- Holds an obstacle camera on the sensor post of a driverless truck, looking forward and 39° down.
- Datum: the post's flat front face, and the axis of a 16 mm cable hole in it.
- Post: 140 mm wide, with four M4 threads 24 mm either side of the axis, 42 mm above and 43 mm below it.
- Camera in its sheet hood: 72 mm wide and 0.45 kg without the hood. Each side takes two M4 screws, at 35.4 mm forward and 6.4 mm below the axis, and at 58 mm forward and 21.5 mm above it.
- The camera's lead goes back through the cable hole, in a grommet that also passes this part.
- Vibration from driving; indoors.
- 300 a year.

The camera must keep its angle, but the bracket need not be angled. I make it a square U and let the four side screws set the 39° tilt, so both folds are plain right angles.

The U is 2 mm S235, and the screws clamp cheek, hood and camera together. It is 72.8 mm inside, and is held between 72.5 and 73 mm, measured bare: a U of 72 mm would leave the 72 mm hood no room, and powder on the cheeks and the hood takes another 0.2 to 0.4 mm. So the hood slips in with 0.1 to 0.8 mm to spare, and the screws draw the cheeks against it. The camera weighs under half a kilogram and is held on both sides, so 2 mm is ample.

The cheeks reach 70 mm forward, 12 mm past the front screws. The back is 101 mm high, which leaves 8 mm beyond the post screws. All screw holes are 4.5 mm, and a 16 mm hole in the back lines up with the post's for the grommet. It is laser cut, folded twice with a gooseneck punch because the U is deep, and powder coated.

The model, in CadQuery:

```python
"""Camera bracket, drawn where it sits in the truck.

x runs across, y rearward from the truck's nose, z up from the floor.
The post's front face is y = 184; the cable hole's axis is x = 0, z = 1686.
"""

import cadquery as cq

SIDES = (1, -1)
CLEAR = {3: 3.4, 4: 4.5, 5: 5.5, 6: 6.6, 8: 9, 10: 11, 12: 13.5}  # ISO 273 medium
POST_FRONT = 184
HEAD_T = 2
HOOD_PLAY = 0.4  # on each side of the hood, before powder coating; 72.5 to 73 inside the bare U
CAMERA_AT, CAMERA_TILT, CAMERA_W = (128, 1686), 39, 68
CAMERA_SCREWS = [(-18, -12), (18, -12)]
BRACKET_Z, BRACKET_SCREWS = (1635, 1736), [(s * 24, z) for s in SIDES for z in (1643, 1728)]

CAMERA = cq.Location((0, *CAMERA_AT), (90 + CAMERA_TILT, 0, 0))
CAMERA_WAY, POST_WAY_D = (0, CAMERA_AT[1]), 16


def camera_screws():
    """Where the camera's screws lie in the vehicle: y, z."""
    return [(CAMERA * cq.Location((0, u, w))).toTuple()[0][1:] for u, w in CAMERA_SCREWS]


def block(half_width, back, radius):
    """A block from the bracket's front edge to y = back, its rear corners rounded."""
    front = CAMERA_AT[0] - 14
    return (
        cq.Workplane("XY", origin=(0, front, BRACKET_Z[0]))
        .box(2 * half_width, back - front, BRACKET_Z[1] - BRACKET_Z[0], centered=(True, False, False))
        .edges("|Z and >Y")
        .fillet(radius)
    )


half = CAMERA_W / 2 + 2 * HEAD_T + HOOD_PLAY
bracket = block(half, POST_FRONT, 2 * HEAD_T).cut(block(half - HEAD_T, POST_FRONT - HEAD_T, HEAD_T))

camera_holes = (
    cq.Workplane("YZ", origin=(-half, 0, 0))
    .pushPoints(camera_screws())
    .circle(CLEAR[4] / 2)
    .extrude(2 * half)
)
post_holes = (
    cq.Workplane("XZ", origin=(0, POST_FRONT, 0))
    .pushPoints(BRACKET_SCREWS)
    .circle(CLEAR[4] / 2)
    .extrude(HEAD_T)
)
cable_hole = (
    cq.Workplane("XZ", origin=(0, POST_FRONT, 0))
    .center(*CAMERA_WAY)
    .circle(POST_WAY_D / 2)
    .extrude(HEAD_T)
)

result = bracket.cut(camera_holes).cut(post_holes).cut(cable_hole)
```
